- Front panel over a stereo camera on an indoor robot chair: it hides the camera's body and wiring, but mustn't blur or tint the picture.
- It sits in a frame's recess, 101.2 × 52.4 mm, 2 mm deep, with 5.2 mm corner radii; a ledge 2 to 3 mm wide supports it. It should end flush.
- Datum: the recess's middle, with the long side upright. Three lenses, 10 mm across, at −31, +11 and +25 mm along it; their fronts are 6.5 mm behind the ledge.
- Each lens needs a clear view of 65 degrees up and down and 90 degrees across.
- Only fingers and cleaning cloths touch it.
- 200 a year.

Dark sheet hides what is behind it, but a camera can't look through it. So the panel is black acrylic with an opening for each lens, and the sheet needs no optical quality. The price is that dust can reach the lenses, which is acceptable indoors.

The openings are 12 mm high and 19 mm wide, with 0.5 mm corner radii. From the lens front to the panel's outer face is 8.5 mm, so they clear 2 × atan(6/8.5) = 70 degrees up and down and 96 across. Openings of 11 × 18 mm with 4 mm radii would clear 66 and 93 degrees, but darken the picture's corners: at the outer face these lie 5.4 mm up or down and 8.5 mm across from the lens's middle, 1.25 mm outside the arc. And up and down they would have only 0.09 mm to spare each way, while the panel can sit 0.2 mm off centre in its recess and the camera 0.25 mm on its screws. The larger openings leave 0.58 mm to spare up and down and 1 mm across, and their small radii stay clear of the picture's corners. The two upper lenses are 14 mm apart, which leaves a 2 mm bar between their openings. A finger's 20 N in the middle of that bar, held at both ends, bends it to 20 × 19/8/1.33 = 36 MPa; acrylic bears about 70.

The panel is 100.8 × 52 mm with 5 mm corners, 0.2 mm clear all round, and 2 mm thick to end flush. It is flat, so a laser cuts it in one pass, openings included.

The part in FreeCAD (millimetres):

```python
"""Camera window."""

from math import cos, radians

import FreeCAD as App
import Part
from FreeCAD import Vector

POD_W = 64
POD_R = 53
POD_TILT = 20
POD_FACE = 2 * POD_R / cos(radians(POD_TILT))
CAMERA_DROP = 3
LENSES = (-28, 14, 28)


def centred(w, h, r, z0, z1, x=0):
    """A block between two heights, centred on (x, 0), with rounded upright edges."""
    block = Part.makeBox(w, h, z1 - z0, Vector(x - w / 2, -h / 2, z0))
    upright = [e for e in block.Edges if e.BoundBox.ZLength > (z1 - z0) / 2]
    return block.makeFillet(r, upright)


window = centred(POD_FACE - 12, POD_W - 12, 5, 0, 2)
window = window.cut([centred(12, 19, 0.5, 0, 2, x - CAMERA_DROP) for x in LENSES])  # radii over 1 mm could darken the picture's corners

result = window
Part.show(result)
```
